- This part joins the rear ends of the two top rails of a switchboard frame 559 mm wide, above the rear door.
- Datum: frame's left side x = 0, rear face y = 0 with y forward, underside of the roof z = 0.
- The rails are channels of 3 mm sheet, 70 mm high, open toward each other. Their flange edges are at x 30 and x 529, at the levels z 0 and z -70, and run up to y = 0.
- A 2 mm roof sheet lies on z 0. It is screwed to the rails only, so its rear edge needs support between them.
- The shut door stands 3 mm off the rear face, with its top edge at z -5. The gap over the door opening must be closed to fingers.
- Loads: its share of a 15 kg roof and hood. It also keeps the rails square while the frame is lifted.
- 500 a year, indoors.

Because the rails are open toward each other, a piece that fits between them meets only the edges of their flanges. A flat strip across the rear would touch each rail at two spots 3 mm long. I therefore fold a channel from 3 mm S235, 70 mm high with 30 mm flanges, whose flanges meet those of the rails edge to edge. That gives about 24 mm of straight weld at the top and again at the bottom of each end. With the two welds 70 mm apart, the corner resists twisting out of square.

The length is 499 mm, to fit between the flange edges. The upper flange is level with the rails and carries the rear edge of the roof. The web is flush with the rear face, and the shut door overlaps it by 65 mm, which closes the opening above the door. It needs no holes, as the roof's screws go into the rails.

CAD program (CadQuery, mm):

```python
"""Rear header narrow. z counts from the floor here: the underside of the roof, the brief's z = 0, is at z = 2335."""

import cadquery as cq

NARROW = 559
HEIGHT = 2337
SHEET, FRAME = 2, 3  # thicknesses, and the inside radii of their bends
ROOF = HEIGHT - SHEET
TOP_RAIL, RAIL_FLANGE = 70, 30


def channel(web, flange, length):
    """A folded channel along x, its web on y = 0 and its flanges toward +y."""
    outside = (
        cq.Workplane("XY")
        .box(length, flange, web, centered=(False, False, True))
        .edges("|X and <Y")
        .fillet(2 * FRAME)
    )
    inside = (
        cq.Workplane("XY", origin=(0, FRAME, 0))
        .box(length, flange - FRAME, web - 2 * FRAME, centered=(False, False, True))
        .edges("|X and <Y")
        .fillet(FRAME)
    )
    return outside.cut(inside)


width = NARROW

result = channel(TOP_RAIL, RAIL_FLANGE, width - 2 * RAIL_FLANGE).translate((RAIL_FLANGE, 0, ROOF - TOP_RAIL / 2))
```
